This catch holds a slide-out washing head; a finger pressing its front frees the head. All positions are from the pivot axis, "ahead" being toward the user.

- Pivot: two 4 mm shoulder screws in the ends of a block 45.4 wide.
- The block's rear step, 5.48 above the axis, is the rest. Its front edge, 3.85 above and 12 ahead, ends the stroke at 8 degrees.
- Two springs push up with 15 N each, 7.5 ahead, from below at the rest height.
- The head's latch pin is 10 mm thick, its axis 12 below. A groove with a 5 mm neck runs from 19.9 to 23.9 behind; its rear wall slopes back 20 degrees from the neck, to 24.8 behind at the rim.
- The way forward is a gap 54 wide. A roof lies 13 above, from 4 ahead rearward. The head's top is level with the axis.

Liquid pressure pushes the head off with 7 N. The finger should need under 5 N, and may press with 15 N. Wet surroundings; 300 a year.

Rest, stroke and springs all meet one flat underside, so the lever is a single bent sheet: 304 stainless, 1.52 mm, laser cut and blackened.

- The tab ends 57 mm ahead of the pivot. The springs give 2 x 15 x 7.5 = 225 N mm, so the finger needs about 4 N to start the stroke. The tab rises 20 degrees to give it a hold and keep it off the head.
- The tooth at the rear is 14 mm wide and dips 2.2 mm into the groove. At 8 degrees it rises about 3.1 mm, which clears the pin. By the time it leaves the groove it has swung 0.7 mm back, more than its 0.4 mm of play, and the slope of the groove's rear wall makes room for that.
- Two cheeks fold down to the pivot screws, with 0.28 mm of play at each end of the block. Their holes are drilled after bending, so that they line up.
- Width is 49 mm, which leaves 2.5 mm a side in the gap.
- With 15 N on the tab and the block's edge as support, 15 x 45 mm on a section 49 x 1.52 mm gives 36 MPa.
- The tab's two front corners are rounded to 5 mm, and all edges are deburred before blackening: square corners and raw laser-cut edges there can cut a finger or a glove.

The part in build123d (millimetres):

```python
"""Release lever, placed as in the washer: the pivot axis runs along x at y = 132, z = 187.5, and the user is toward -y."""

import math
from build123d import *

SIDES = (-1, 1)
WIDTH = 180
SIDE_T = 3.42
X_IN = WIDTH / 2 - SIDE_T
SHEET = 1.52
BEND_R = 2
FLANGE = 18
LATCH_Z = 175.5
LATCH_NECK = 5
LEVER_W, LEVER_T, LEVER_R, LEVER_Z, TAB_Y, TAB_KNEE, TAB_RISE, TAB_R = 49, 1.52, 1.6, 194.5, 75, 102, 20, 5
PIVOT_Y = 132
PIVOT_Z = 187.5
PIVOT_D = 4
TOOTH_Y, TOOTH_W, CHEEK_L, CHEEK_H = 154, 14, 10, 11
DOWN = (Align.CENTER, Align.CENTER, Align.MAX)
CUT = Mode.SUBTRACT


def at(point, toward=(0, 0, 1), x_dir=None):
    """A place whose z axis points the given way."""
    return Plane(point, x_dir or ((0, 1, 0) if toward[0] else (1, 0, 0)), toward).location


def facing_sides(points, x, way=1):
    """The same places on both sides, facing out (or in), left side first."""
    return [at((side * x, y, z), (side * way, 0, 0)) for side in SIDES for y, z in points]


def drilled(places, d, depth, point=False):
    with Locations(*places):
        Cylinder(d / 2, depth, align=DOWN, mode=CUT)
    if point:
        with Locations(*[place * Pos(0, 0, -depth) for place in places]):
            Cone(0, d / 2, 0.3 * d, align=DOWN, mode=CUT)


def outline(corners):
    """A face from corners (x, y) or (x, y, radius), counter-clockwise."""
    with BuildSketch() as face:
        Polygon(*[corner[:2] for corner in corners], align=None)
        for x, y, *radius in corners:
            if radius and radius[0]:
                fillet(face.vertices().sort_by_distance((x, y, 0))[0], radius[0])
    return face.sketch


def prism(corners, z0, z1, mode=Mode.ADD, plane=Plane.XY):
    extrude(plane.offset(z0) * outline(corners), amount=z1 - z0, dir=plane.z_dir, mode=mode)


def folded(line, t=SHEET, r=BEND_R):
    """The section of a bent sheet: one face follows the line, and the metal lies to its right."""
    points = [Vector(*p) for p in line]
    ways = [(b - a).normalized() for a, b in zip(points, points[1:])]
    near, far = [], []
    for p, a, b in zip(points, ways[:1] + ways, ways + ways[-1:]):
        q = p + Vector(a.Y + b.Y, -a.X - b.X) * (t / (1 + a.dot(b)))
        turn = a.cross(b).Z
        radii = (0, 0) if abs(turn) < 1e-6 else (r, r + t) if turn > 0 else (r + t, r)
        near.append((p.X, p.Y, radii[0]))
        far.append((q.X, q.Y, radii[1]))
    return far + near[::-1]


def side_flanges(origin, along, normal, length, half=X_IN, t=SHEET, r=BEND_R, height=FLANGE, reliefs=(0, 0), nose=0):
    """Folds both side edges of a face away from its normal, from the origin over a length."""
    along, normal, bend = Vector(along), Vector(normal), t + r
    leg = [(0, -bend), (0, -height, nose), (length, -height, nose), (length, -bend)]
    for side in SIDES:
        out = Vector(side, 0, 0)
        corner = Vector(origin) + out * half
        flat = lambda u, v, w: corner + along * u + out * v + normal * w
        notch = [(-reliefs[0], 1), (-reliefs[0], -bend - 1), (0, -bend - 1), (0, -bend), (length, -bend), (length, -bend - 1), (length + reliefs[1], -bend - 1), (length + reliefs[1], 1)]
        notch = (notch[:4] if reliefs[0] else [notch[0], notch[3]]) + (notch[4:] if reliefs[1] else [notch[4], notch[7]])
        extrude(Face(Wire.make_polygon([flat(u, v, 0) for u, v in notch])), amount=t, dir=-normal, mode=CUT)
        edge = Face(Wire.make_polygon([flat(u, -bend, w) for u, w in ((0, 0), (length, 0), (length, -t), (0, -t))]))
        revolve(edge, Axis(flat(0, -bend, -bend), normal.cross(out)), 90)
        upright = Plane(corner, along, along.cross(normal))
        extrude(upright * outline(leg), amount=t, dir=-out)


tip, back = LEVER_Z + (TAB_KNEE - TAB_Y) * math.tan(math.radians(TAB_RISE)), TOOTH_Y + LEVER_T
line = [(TAB_Y, tip), (TAB_KNEE, LEVER_Z), (back, LEVER_Z), (back, LATCH_Z + LATCH_NECK / 2 + 0.3)]
with BuildPart() as lever:
    prism(folded(line, LEVER_T, LEVER_R), -LEVER_W / 2, LEVER_W / 2, plane=Plane.YZ)
    fillet(lever.faces().sort_by(Axis.Y)[0].edges().sort_by(SortBy.LENGTH)[:2], TAB_R)  # the tab's corners, for the finger; all edges are deburred
    for side in SIDES:  # narrowed to the tooth
        corners = [(LEVER_W / 2, PIVOT_Y + 9), (LEVER_W, PIVOT_Y + 9), (LEVER_W, back + 1), (TOOTH_W / 2, back + 1), (TOOTH_W / 2, TOOTH_Y - 5)]
        prism([(side * x, y) for x, y in corners][::side], LATCH_Z, LEVER_Z, CUT)
    side_flanges((0, PIVOT_Y - CHEEK_L / 2, LEVER_Z), (0, 1, 0), (0, 0, 1), CHEEK_L, LEVER_W / 2, LEVER_T, LEVER_R, CHEEK_H, reliefs=(1.5, 1.5), nose=3)
    drilled(facing_sides([(PIVOT_Y, PIVOT_Z)], LEVER_W / 2), PIVOT_D + 0.2, LEVER_T)

result = lever.part
```
